- Two of these bars hold an outer bearing plate in front of the drum of a wire saw. 60 a year.
- Datum: the drum's front face. It has a locating bore for each bar, 50 mm across and 10 mm deep, with four M10 tapped holes round it on a 96 mm circle.
- The plate's rear face stands 367 mm in front of it. The plate is 48 mm thick, with a bore of 40 mm, 38 mm deep, for each bar, and a 22 mm hole on through the bore's floor for an M20 screw.
- The plate comes off forward at each roller change. When it goes back, the bars must carry it before its three tapers, 34 mm long, enter the rollers.
- With its bearings the plate weighs about 80 kg, so each bar takes 0.4 kN, 391 mm from the drum. The roller loads cancel in the plate.
- Saw wires run past, 80 mm from the bar's axis.
- Oil slurry with silicon carbide all round.

The bar has to hold the plate at the right height while the tapers find their rollers, so stiffness decides its thickness. At 70 mm it sinks by F L³ / 3 E I = 0.03 mm under 0.4 kN; at 50 mm it would be 0.12 mm. It still clears the wires by 45 mm.

The front spigot is 37 mm long, 3 mm more than the tapers, so the plate hangs on the bars first. Its shoulder sets the plate's distance, and an M20 screw in the bar's end pulls the plate against it.

At the drum a flange 118 mm across and 20 mm thick takes four M10 screws. A spigot of 50 x 8 mm centres it, and a 4 mm radius eases the step from bar to flange. Undercuts at both spigots let the faces seat fully.

The bar is turned from C45 in one piece and nickel-plated.

The part in OpenSCAD (millimetres):

```openscad
// Tie bar. It lies along z, which runs into the drum; the drum's front face is at z = -140.

$fn = 96;

SLIP = 0.04;
DRILL_POINT = 0.3;  // of the diameter, at 118 degrees
TAPER_L = 35;
DRUM_FACE = -140;
OUTBOARD_X = [-555, -507];
TIE_REACH = TAPER_L + 2;
TIE_D = 70;
TIE_SPIGOTS = [40, 50];

flange_d = 118;
flange_t = 20;
spigot_l = 8;
chamfer = 1;
fillet_r = 4;
groove_w = 3;
groove_depth = 0.6;  // on the diameter

screw_circle = 96;
screw_hole = 11;  // clearance for M10

thread_d = 20;
thread_pitch = 2.5;
thread_core = 17.5;
thread_depth = 39;

eps = 0.01;

start = OUTBOARD_X[1] - TIE_REACH;
flange_back = DRUM_FACE - flange_t;
end = DRUM_FACE + spigot_l;

// The stepped round, with its chamfers, the fillet under the flange and a groove at the foot of each spigot.
module shaft() {
    r0 = (TIE_SPIGOTS[0] - SLIP) / 2;
    r1 = (TIE_SPIGOTS[1] - SLIP) / 2;
    g0 = (TIE_SPIGOTS[0] - groove_depth) / 2;
    g1 = (TIE_SPIGOTS[1] - groove_depth) / 2;
    bar_r = TIE_D / 2;
    flange_r = flange_d / 2;

    rotate_extrude()
        polygon(concat(
            [
                [0, start],
                [r0 - chamfer, start],
                [r0, start + chamfer],
                [r0, OUTBOARD_X[1] - groove_w],
                [g0, OUTBOARD_X[1] - groove_w],
                [g0, OUTBOARD_X[1]],
                [bar_r - chamfer, OUTBOARD_X[1]],
                [bar_r, OUTBOARD_X[1] + chamfer]
            ],
            [for (k = [0 : 16])
                let (a = 180 - 90 * k / 16)
                [bar_r + fillet_r + fillet_r * cos(a), flange_back - fillet_r + fillet_r * sin(a)]],
            [
                [flange_r - chamfer, flange_back],
                [flange_r, flange_back + chamfer],
                [flange_r, DRUM_FACE - chamfer],
                [flange_r - chamfer, DRUM_FACE],
                [g1, DRUM_FACE],
                [g1, DRUM_FACE + groove_w],
                [r1, DRUM_FACE + groove_w],
                [r1, end - chamfer],
                [r1 - chamfer, end],
                [0, end]
            ]
        ));
}

// A tapped hole along z; the core hole goes three pitches deeper and ends in the drill's point.
module blind_thread(d, depth, pitch, core) {
    bottom = depth + 3 * pitch;
    rotate_extrude()
        polygon([
            [0, -eps],
            [d / 2, -eps],
            [d / 2, depth],
            [core / 2, depth],
            [core / 2, bottom],
            [0, bottom + DRILL_POINT * core]
        ]);
}

difference() {
    shaft();

    for (a = [45 : 90 : 315])
        rotate([0, 0, a])
            translate([screw_circle / 2, 0, flange_back - eps])
                cylinder(d = screw_hole, h = flange_t + 2 * eps);

    translate([0, 0, start])
        blind_thread(thread_d, thread_depth, thread_pitch, thread_core);
}
```
